When our toggle clamp closes, two rollers run against a stop that fixes how far the linkage passes dead centre. Please design that stop. Let y = 0 be the plane where the rollers touch, with y pointing out through the nose. The rollers are 18 mm in diameter and lie crosswise, from 3.95 to 11.95 mm either side of the axis. Together they push with 483 N, once every two seconds. While the arm holds its full 180 Nm, the link, being past dead centre, adds 225 N, which makes 708 N.

The aluminium nose wall lies from y 1.5 to 5.1 and has a 10 mm bore. The head is split through the bore's axis, so the stop can be laid in before it is closed. A setter must be able to push a 6 mm pin through along the axis to free the linkage. A rubber cover with a 6.3 mm stem, 4 mm long, plugs that hole from outside, under a 14 mm head. There is weld spatter outside. We need 1,500 a year.

Because the head closes round it, the stop can be a spool with no screw or thread: a disc inside, a neck in the wall and a rim outside. It is turned from 42CrMo4 and hardened to 48 HRC. The front face is ground, for it sets the lock.

The 16 mm disc reaches 8 mm from the axis, so each roller meets it over about 4 mm. It is 1.5 mm thick, filling the space before the wall, and passes the push into the aluminium over a ring rather than two lines. The neck is 9.9 mm and has 0.1 mm of end play, so the halves close without pinching it.

The 12 mm rim stays inside the cover's 14 mm head, which leaves an edge for a fingernail. The bore is for the pin and the stem. It is 6.1 ±0.05 mm, measured after hardening, because a 6 mm bore would leave a 6 mm pin no clearance, and the pin might not go in. The 6.3 mm stem is still 0.15 mm or more oversize, and grips. Round reliefs at the neck's roots let disc and rim seat flat on the wall.

The model, in CadQuery:

```python
"""Closed stop. A hard spool that the shells close on; the rollers meet y = 0"""

import math
import cadquery as cq

PIVOT_Y, PIVOT_Z = 83, 22.5
CRANK_R = 21.3  # shaft to crank pin
LINK_L = PIVOT_Z  # square to the rod at dead centre
OVER_CENTRE = 0.6  # travel past dead centre, which locks the arm


def crank_pin_at(angle):
    """y and z of the crank pin with the arm open by this angle."""
    a = math.radians(angle)
    return PIVOT_Y + CRANK_R * math.cos(a), PIVOT_Z - CRANK_R * math.sin(a)


def clevis_pin_at(angle):
    """y of the clevis pin with the arm open by this angle."""
    y, z = crank_pin_at(angle)
    return y - math.sqrt(LINK_L**2 - z**2)


LOCKED_Y = clevis_pin_at(0) + OVER_CENTRE
LEAD_IN = 0.3
NOSE_Y = 119
ROLLER_D = 18
STOP_Y = LOCKED_Y + ROLLER_D / 2
STOP_FACE_D, STOP_FACE_T, STOP_SEAT_D, STOP_RIM_D, STOP_RIM_T, STOP_PLAY, STOP_RELIEF_R = 16, 1.5, 10, 12, 0.8, 0.1, 0.5
UNLOCK_D = 6.1  # +-0.05 after hardening; clears a 6 mm pin, and the cover's 6.3 mm stem still grips

neck, rim = STOP_SEAT_D - STOP_PLAY, NOSE_Y + STOP_PLAY - STOP_Y
end = rim + STOP_RIM_T

# round reliefs at both roots of the neck
stop = (
    cq.Workplane("XY")
    .moveTo(UNLOCK_D / 2, 0)
    .lineTo(STOP_FACE_D / 2, 0)
    .lineTo(STOP_FACE_D / 2, STOP_FACE_T)
    .lineTo(neck / 2, STOP_FACE_T)
    .threePointArc(
        (neck / 2 - STOP_RELIEF_R, STOP_FACE_T + STOP_RELIEF_R),
        (neck / 2, STOP_FACE_T + 2 * STOP_RELIEF_R),
    )
    .lineTo(neck / 2, rim - 2 * STOP_RELIEF_R)
    .threePointArc((neck / 2 - STOP_RELIEF_R, rim - STOP_RELIEF_R), (neck / 2, rim))
    .lineTo(STOP_RIM_D / 2, rim)
    .lineTo(STOP_RIM_D / 2, end - LEAD_IN)
    .lineTo(STOP_RIM_D / 2 - LEAD_IN, end)
    .lineTo(UNLOCK_D / 2, end)
    .close()
    .revolve(360, (0, 0, 0), (0, 1, 0))
)

result = stop
```
